A 19 kg robot controller, 202 mm deep and 430 mm wide, stands about one third on a column's post and the rest beside it. Design the plate under it, with the controller's centre as datum and y toward the post. Four M4 screws from above hold the controller at x = ±65, y = ±199. The post begins at y = 60, its flat top level with the plate's underside, with M6 threads at x = ±60, y = 135. Two welded channel arms support the plate from y = 52 outward, at x = -40 to -10 and 49 to 79, and their welded end flange meets it at y = 52 to 60. Four cables rise into the controller, near (37, -75), (11, -90) and, for two of them, (35, -25). Indoor use, 50 a year.

The arms and the post carry the weight, so the plate's main task is to hold threads and let cables through. Laser-cut S235, 6 mm thick, welds to the arms and gives the M4 screws a full thread without nuts below.

It is 202 x 430 mm, the same as the controller, so no edge sticks out to catch sleeves or cords.

The cable opening is 50 x 200 mm, from x = -5 to 45. It lies between the two arms, so it cuts no weld, and all four cables rise inside it. Its 12 mm corners are easy on cable jackets. A second opening, 44 x 150 mm, lies outside the first arm.

Two 6.6 mm holes fix the plate to the post's top. The four M4 threads are tapped after cutting and before welding, as the second arm then closes the one at (65, -199) from below.

Without these six holes the plate could be screwed neither to the post nor to the controller. The two 6.6 mm holes are at x = ±60, y = 135, over the post's M6 threads. The four M4 threads are at x = ±65, y = ±199 and go right through; the model shows their 3.3 mm core holes.

The model, in OpenSCAD:

```openscad
// Shelf.

$fn = 96;

BOX_DEEP = 202;
BOX_WIDE = 430;
SHELF_T = 6;

module oblong(wide, high, r, at = [0, 0]) {
    translate(at)
        offset(r = r)
            square([wide - 2 * r, high - 2 * r], center = true);
}

module holes() {
    // for the M6 screws into the post's top
    for (x = [-60, 60])
        translate([x, 135])
            circle(d = 6.6);

    // core holes for the controller's M4 screws, tapped right through before the arms are welded on
    for (x = [-65, 65], y = [-199, 199])
        translate([x, y])
            circle(d = 3.3);
}

module shelf() {
    linear_extrude(height = SHELF_T)
        difference() {
            oblong(BOX_DEEP, BOX_WIDE, 4);
            oblong(50, 200, 12, [20, -70]);
            oblong(44, 150, 12, [-68, -30]);
            holes();
        }
}

shelf();
```
